- Turns a shaft's torque into belt pull in a linear module: 32.5 Nm, 1,200 N, at up to about 1,100 rpm.
- Belt: AT5, 70 mm wide, half a turn of wrap. One turn must move it 165 mm.
- Datum: middle of the belt, on the axis.
- Shaft: 22 mm seat with a 6 x 6 x 56 mm key, centred on the datum and standing out 2.5 mm. A shaft collar stops the pulley at +37.5 mm.
- Bearing: its inner ring, 27 mm outside, must be held at −41 mm.
- Two ring-shaped side flanges, 1 mm thick with a 44.1 mm bore, must stay on for good and keep the belt within ±36 mm.
- Room: a chamber 58 mm in diameter and 82 mm long.
- 1,500 a year.

165 mm a turn at 5 mm pitch fixes 33 teeth, with an outside diameter of 51.3 mm. I turn the body from 6061-T6 bar, which keeps the spinning mass low, hob the teeth on the reamed bore so that they run true to it, then broach the keyway and anodise.

The hob needs open tooth ends, so the flanges are separate. Each end has a 44 mm spigot, 2 mm long. The flange fills the first millimetre, and the rim of the second is rolled outwards over it. The toothed part is 71 mm wide, half a millimetre more than the belt on each side.

The key presses on the keyway with 32,500 / 11 = 2,950 N. Over 50 x 2.5 mm that is 24 MPa, which aluminium takes easily. A 27 mm hub reaches out to −41 mm and holds the bearing's inner ring, so no spacer is needed.

The part in CadQuery (millimetres):

```python
"""Drive pulley."""

import cadquery as cq
from math import hypot, radians, tan

CHAMFER = 0.5
WIDTH = 145
BELT_W = 70
TOOTH_H, TOOTH_TIP, TOOTH_FLANK = 1.2, 2.5, 25
TOOTH_PLAY, TOOTH_R = 0.02, 0.4  # on each flank of a milled gap, and the radius at its mouth
TEETH, PULLEY_D, PULLEY_W = 33, 51.3, BELT_W + 1
DISC_T = 1
SPIGOT_D = 44
LIP_W = 0.6
LIP_T = 1
PULLEY_END = PULLEY_W / 2 + DISC_T + LIP_T
DRIVE_BEARING, BEARING_Y = (20, 27, 42, 12), 41  # 6004-2Z: bore, inner ring, outside, width
HUB_BORE, HUB_D = 22, DRIVE_BEARING[1]
KEY_W = 6
KEY_IN_HUB = 2.8


def mirrored(half):
    """A closed outline from its right half."""
    return half + [(-u, v) for u, v in reversed(half)] + half[:1]


def tooth(play=0, flank=TOOTH_FLANK):
    """An AT5 tooth that hangs from the belt's land; with play, the gap on whose floor it seats."""
    tip = TOOTH_TIP / 2 + play
    return mirrored([(tip + TOOTH_H * tan(radians(flank)), 0), (tip, -TOOTH_H)])


def pulley_section():
    return (
        cq.Sketch()
        .circle(PULLEY_D / 2)
        .parray(PULLEY_D / 2, 0, 360, TEETH)
        .polygon(tooth(TOOTH_PLAY), angle=-90, mode="s")
        .reset()
    )


def pulley_body(rolled):
    """Teeth between two spigots; the roller sinks a groove in each end, and so raises a lip over the flange."""
    body = (
        cq.Workplane("XY", origin=(0, 0, -PULLEY_W / 2))
        .placeSketch(pulley_section())
        .extrude(PULLEY_W)
        .edges("|Z")
        .filter(lambda e: hypot(e.Center().x, e.Center().y) > (PULLEY_D - TOOTH_H) / 2)
        .fillet(TOOTH_R)
        .union(cq.Workplane("XY").cylinder(2 * PULLEY_END, SPIGOT_D / 2))
    )
    if rolled:
        lip = (
            cq.Workplane("XY", origin=(0, 0, PULLEY_END - LIP_T))
            .circle(SPIGOT_D / 2 + LIP_W)
            .extrude(LIP_T)
        )
        groove = (
            cq.Workplane("XZ")
            .moveTo(SPIGOT_D / 2 - 2 * LIP_W, PULLEY_END)
            .circle(LIP_W)
            .revolve(360, (0, 0, 0), (0, 1, 0))
        )
        body = body.union(lip).union(lip.mirror("XY")).cut(groove).cut(groove.mirror("XY"))
    return body


rolled = True

body = pulley_body(rolled)
hub = cq.Workplane("XY").circle(HUB_D / 2).extrude(-BEARING_Y)
keyway = cq.Workplane("XY").box(HUB_BORE / 2 + KEY_IN_HUB, KEY_W, WIDTH, centered=(False, True, True))
pulley = (
    body.union(hub)
    .faces("<Z")
    .workplane(origin=(0, 0, 0))
    .hole(HUB_BORE)
    .edges("%CIRCLE")
    .filter(lambda e: abs(e.radius() - HUB_BORE / 2) < 1e-4)
    .chamfer(CHAMFER)
    .cut(keyway)
)

result = pulley
```
